Dust and dripping coolant must not get in between a steel connector panel and the painted iron pedestal behind it.

- Panel: 250 × 158 mm, flat, corners of 8 mm radius.
- Pedestal: a window of 210 × 120 mm, corners of 14 mm radius, centred behind the panel.
- Six screws at x 0 and ±116 mm, y ±70 mm from the centre. Each passes a spacer ring, 10 mm across and 2 mm thick, which sets the gap between the two faces.

The pedestal's face is as cast and painted, so expect it to be uneven by a few tenths of a millimetre. The panel may come off about once a year for service, and the seal should survive that. There is no pressure on it. Order quantity: 600 a year.

An uneven cast face and a fixed 2 mm gap call for something soft and thicker than the gap. Foam 3 mm thick is squeezed by a third, which takes up a few tenths either way, and it springs back when the panel comes off. Solid rubber squeezed that far would bow the panel between its screws. The foam must be closed-cell nitrile rubber: open cells would soak up the coolant and let it through.

It is one closed frame, with no joints to leak, cut from sheet on a steel-rule die. The outside follows the panel and the inside follows the window, so the land is 20 mm wide at the ends and 19 mm along the top and bottom.

Six 10 mm holes fit round the spacer rings. They hold the frame in place while the panel is offered up. Each leaves at least 5 mm of foam toward the window and 4 mm toward the outer edge, so the seal runs past every screw on both sides.

The part in build123d (millimetres):

```python
"""Panel gasket."""

from math import acos, sin, tan
from typing import NamedTuple
from build123d import *

CLEAR = {2: 2.4, 2.5: 2.9, 3: 3.4, 4: 4.5, 5: 5.5, 6: 6.6, 8: 9, 10: 11, 12: 13.5, 16: 20}
WINDOW = 210, 120, 110  # the connector window's width, height and middle
PANEL = 250, 158, 5
PANEL_SCREW, FOAM_T, PANEL_SPACER = 5, 3, (5.3, 10, 2)  # the spacers stop the panel when its foam is squeezed by a third
PLUG_Y, PLUG_CUT, PLUG_HOLES = (-76, -24), (35, 86), (32, 103)  # size 16B industrial connectors
CELL_Y, CELL_CUT, CELL_HOLES = 38, (44, 84), 98
INLET_AT, EARTH_AT, AIR_THREAD = (88, -30), (88, 29), (10, 1)
EARTH_SCREW = 5


def box_corners(x0, y0, x1, y1, radius=0):
    return [(x0, y0, radius), (x1, y0, radius), (x1, y1, radius), (x0, y1, radius)]


def centred(width, height, radius=0, at=(0, 0)):
    return box_corners(at[0] - width / 2, at[1] - height / 2, at[0] + width / 2, at[1] + height / 2, radius)


def outline(corners, plane=Plane.XY):
    """A face from corners (x, y) or (x, y, radius)."""
    runs = []
    for before, corner, after in zip([corners[-1], *corners], corners, [*corners[1:], corners[0]]):
        here, radius = Vector(*corner[:2]), corner[2] if len(corner) > 2 else 0
        a, b = (Vector(*before[:2]) - here).normalized(), (Vector(*after[:2]) - here).normalized()
        half = acos(max(-1, min(1, a.dot(b)))) / 2
        reach = radius / tan(half)
        runs.append((here + a * reach, here + (a + b).normalized() * (radius / sin(half) - radius) if radius else None, here + b * reach))
    edges = []
    for (start, middle, end), following in zip(runs, [*runs[1:], runs[0]]):
        if middle is not None:
            edges.append(Edge.make_three_point_arc(start, middle, end))
        if (following[0] - end).length > 1e-6:
            edges.append(Edge.make_line(end, following[0]))
    return plane * Face(Wire(edges))


def level(z):
    """Seen from above: x, y."""
    return Plane.XY.offset(z)


def pad(corners, plane, height, mode=Mode.ADD):
    """Extrudes an outline along the plane's normal."""
    extrude(outline(corners, plane), amount=height, dir=plane.z_dir, mode=mode)


PANEL_SPOTS = [(x * (PANEL[0] / 2 - 9), y * (PANEL[1] / 2 - 9)) for x in (-1, 0, 1) for y in (-1, 1)]


class Blank(NamedTuple):
    thickness: float
    corners: list
    holes: list  # (x, y, diameter)
    windows: list = []
    taps: list = []  # (x, y, thread), drilled after cutting


def sized(spots, d):
    return [(x, y, d) for x, y in spots]


PLUG_SPOTS = [(x * PLUG_HOLES[0] / 2, y * PLUG_HOLES[1] / 2) for x in (-1, 1) for y in (-1, 1)]
CELL_SPOTS = [(0, y * CELL_HOLES / 2) for y in (-1, 1)]
PANEL_TAPS = [(y + dx, dy) for y in PLUG_Y for dx, dy in PLUG_SPOTS] + [(CELL_Y, y) for _, y in CELL_SPOTS]
PANEL_BLANK = Blank(PANEL[2], centred(*PANEL[:2], 8), sized(PANEL_SPOTS, CLEAR[PANEL_SCREW]), [*[centred(*PLUG_CUT, 3, (y, 0)) for y in PLUG_Y], centred(*CELL_CUT, 3, (CELL_Y, 0))],
                    [*sized(PANEL_TAPS, 4), (*EARTH_AT, EARTH_SCREW), (*INLET_AT, AIR_THREAD[0])])
PANEL_GASKET = Blank(FOAM_T, PANEL_BLANK.corners, sized(PANEL_SPOTS, PANEL_SPACER[1]), [centred(*WINDOW[:2], 14)])
blank = PANEL_GASKET

with BuildPart() as piece:
    pad(blank.corners, level(0), blank.thickness)
    for window in blank.windows:
        pad(window, level(0), blank.thickness, Mode.SUBTRACT)
    for x, y, d in [*blank.holes, *blank.taps]:
        with Locations((x, y)):
            Hole(d / 2)

result = piece.part
```
